This plate is the floor of a small four-wheel robot car; the drives and the upper deck stand on it. Datum: midway between the axles, on the centre line, nose toward -x.

- Four drive feet centred at (±38.5, ±27.5), each with M3 screws from below on a 16 mm square and two 3 mm locating dowels, 1 mm high, 8 mm fore and aft of its centre.
- Pillars with M3 screws at (-97.5, ±44.5) and (96, ±53.5).
- Tyres 64 mm across centred at x = ±55.5, from y = ±46 outward, axles 14.7 mm above the plate's top.
- Each foot passes in 180 N mm of bending across the car.
- A cable tie, 2.5 x 1 mm, at x = 62 goes down through the plate at y = ±11. Fingers need an opening behind it, to work two plugs.
- Owners add sensors on M3 screws and revise the holes yearly, without new tools.
- Room: 300 x 160 mm. Indoor use; 30,000 a year.

A flat plate whose holes change every year suits laser cutting, which needs only a new file. Black acrylic 3 mm thick is stiff, light and doesn't conduct under bare electronics.

The waist is 86 mm wide, 3 mm inside the tyres. Between the front and rear wheels the plate widens to 134 mm, and nose and tail are arcs, which gives area for sensors.

Every small hole is 3.2 mm, a close clearance for M3. The same size takes the feet's dowels with 0.2 mm of play and passes the tie. A 10 mm hole lies between each pair of feet. If only the 24 mm strip in line with a foot carries its bending, that hole leaves 14 mm: 180 / (14 x 3² / 6) = 9 MPa, low for acrylic.

The rear triangle, from x = 77 to 106, lets fingers reach the plugs. Its corners are rounded at 5.5 mm, because acrylic cracks from sharp ones. A 3.2 mm cross slot near the nose lets a sensor's M3 screws sit anywhere along it. The slanted slot on each side of it is 3.2 mm wide too, because 3 mm would leave an M3 screw no clearance. The nose is notched, and an oval opening lies behind it.

The model, in CadQuery:

```python
"""Lower deck."""

from math import atan2, degrees, hypot, sqrt
import cadquery as cq

DECK_T = 3
M3_CLEAR = 3.2  # ISO 273 fine; every small hole of the decks passes an M3 screw or stand-off
NOSE_X, NOSE_R = -140, 76
TAIL_X, TAIL_R = 130, 75
ARCH_X, WAIST_Y = 90, 43
TAB_X, TAB_Y, TAB_R = 22, 67, 3
TIP_R, ARCH_R = 1.5, 1
PILLARS = [(-97.5, 44.5), (96, 53.5)]
WING_OUTER = [(-97.5, 64), (-105, 59.5), (-112.5, 54), (-119.5, 47), (-126, 38), (-97.5, 56)]
WING_INNER = [(-105, 40.5), (-112.5, 35)]
HOLE_PITCH = 7.5
TAIL_HOLES = [(105, 45), (110, 39.5), (115, 34.5), (120, 29)] + [(123, k * HOLE_PITCH) for k in range(4)]
TRIANGLE_R = 5.5
NOTCH_X, NOTCH_Y, NOTCH_R = -127, 30, 1
SENSOR_SLOT = (-121.5, 62, 3.2)  # x, length, width
SLANT_SLOT = ((-122.5, 35), (-103, 52), 3.2)  # centres of its ends, width
OVAL_X, OVAL_L, OVAL_W, OVAL_END_R = -98.5, 49, 31, 11
LOWER_TRIANGLE = (106, 75, 34)
FOOT_X, FOOT_Y, FOOT_PITCH = 38.5, 27.5, 16
CABLE_HOLE_D = 10
INNER_ROW_Y, INNER_ROW_PITCH = 11, 23.5
LOWER_HOLES = [(OVAL_X, 29), (116.5, 22), (114, 27), (-9, 27.5), (9, 27.5), (-4.5, 22.5), (4.5, 22.5)]


def both(points):
    """Points and their mirror images across the centre line."""
    return [(x, s * y) for x, y in points for s in ((1, -1) if y else (1,))]


def near(points, within=0.01):
    return lambda e: any(hypot(e.Center().x - x, e.Center().y - y) < within for x, y in points)


def foot_holes(x, y):
    steps = (-FOOT_PITCH / 2, 0, FOOT_PITCH / 2)
    return [(x + dx, y + dy) for dx in steps for dy in steps if dx or dy]


def deck_outline():
    nose_y = sqrt(NOSE_R**2 - (NOSE_X + NOSE_R + ARCH_X) ** 2)
    tail_y = sqrt(TAIL_R**2 - (TAIL_X - TAIL_R - ARCH_X) ** 2)
    side = [(-ARCH_X, nose_y), (-ARCH_X, WAIST_Y), (-TAB_X, WAIST_Y), (-TAB_X, TAB_Y),
            (TAB_X, TAB_Y), (TAB_X, WAIST_Y), (ARCH_X, WAIST_Y), (ARCH_X, tail_y)]
    other_side = [(x, -y) for x, y in reversed(side)]
    return (
        cq.Workplane("XY")
        .polyline(side)
        .threePointArc((TAIL_X, 0), other_side[0])
        .polyline(other_side[1:], includeCurrent=True)
        .threePointArc((NOSE_X, 0), side[0])
        .close()
        .extrude(DECK_T)
        .edges("|Z").filter(near(both([side[0], side[-1]]))).fillet(TIP_R)
        .edges("|Z").filter(near(both(side[3:5]))).fillet(TAB_R)
        .edges("|Z").filter(near(both(side[1:3] + side[5:7]))).fillet(ARCH_R)
    )


def triangle(base_x, apex_x, half):
    return (
        cq.Workplane("XY")
        .polyline([(base_x, half), (base_x, -half), (apex_x, 0)])
        .close()
        .extrude(DECK_T)
        .edges("|Z").fillet(TRIANGLE_R)
    )


def oval():
    """Four tangent arcs, long across the car."""
    a, b, r = OVAL_L / 2, OVAL_W / 2, OVAL_END_R
    flank_r = (a * a + b * b - 2 * a * r) / (2 * (b - r))
    share = flank_r / (flank_r - r)
    x, y = b - flank_r + (flank_r - b) * share, (a - r) * share
    return (
        cq.Workplane("XY")
        .moveTo(x, -y)
        .threePointArc((b, 0), (x, y))
        .threePointArc((0, a), (-x, y))
        .threePointArc((-b, 0), (-x, -y))
        .threePointArc((0, -a), (x, -y))
        .close()
        .extrude(DECK_T)
    )


notch_tip = NOSE_X + NOSE_R - sqrt(NOSE_R**2 - NOTCH_Y**2)
notch = cq.Workplane("XY").box(NOSE_R, 2 * NOTCH_Y, DECK_T, centered=(False, True, False))
deck = (
    deck_outline()
    .cut(notch.translate((NOTCH_X - NOSE_R, 0, 0)))
    .edges("|Z").filter(near(both([(NOTCH_X, NOTCH_Y), (notch_tip, NOTCH_Y)]))).fillet(NOTCH_R)
    .cut(oval().translate((OVAL_X, 0, 0)))
    .cut(triangle(*LOWER_TRIANGLE))
)

slot_x, slot_length, slot_width = SENSOR_SLOT
slots = cq.Workplane("XY").pushPoints([(slot_x, 0)]).slot2D(slot_length, slot_width, 90).extrude(DECK_T)
start, end, width = SLANT_SLOT
dx, dy = end[0] - start[0], end[1] - start[1]
slant_slot = (
    cq.Workplane("XY")
    .pushPoints([((start[0] + end[0]) / 2, (start[1] + end[1]) / 2)])
    .slot2D(hypot(dx, dy) + width, width, degrees(atan2(dy, dx)))
    .extrude(DECK_T)
)
deck = deck.cut(slots).cut(slant_slot).cut(slant_slot.mirror("XZ"))

small_holes = both(PILLARS + WING_OUTER + WING_INNER + TAIL_HOLES + LOWER_HOLES)
for x in (-FOOT_X, FOOT_X):
    for y in (-FOOT_Y, FOOT_Y):
        small_holes += foot_holes(x, y)
    small_holes += both([(x + i * INNER_ROW_PITCH, INNER_ROW_Y) for i in (-1, 0, 1)])

deck = deck.cut(cq.Workplane("XY").pushPoints(small_holes).circle(M3_CLEAR / 2).extrude(DECK_T))
deck = deck.cut(
    cq.Workplane("XY").pushPoints([(-FOOT_X, 0), (FOOT_X, 0)]).circle(CABLE_HOLE_D / 2).extrude(DECK_T)
)

result = deck
```
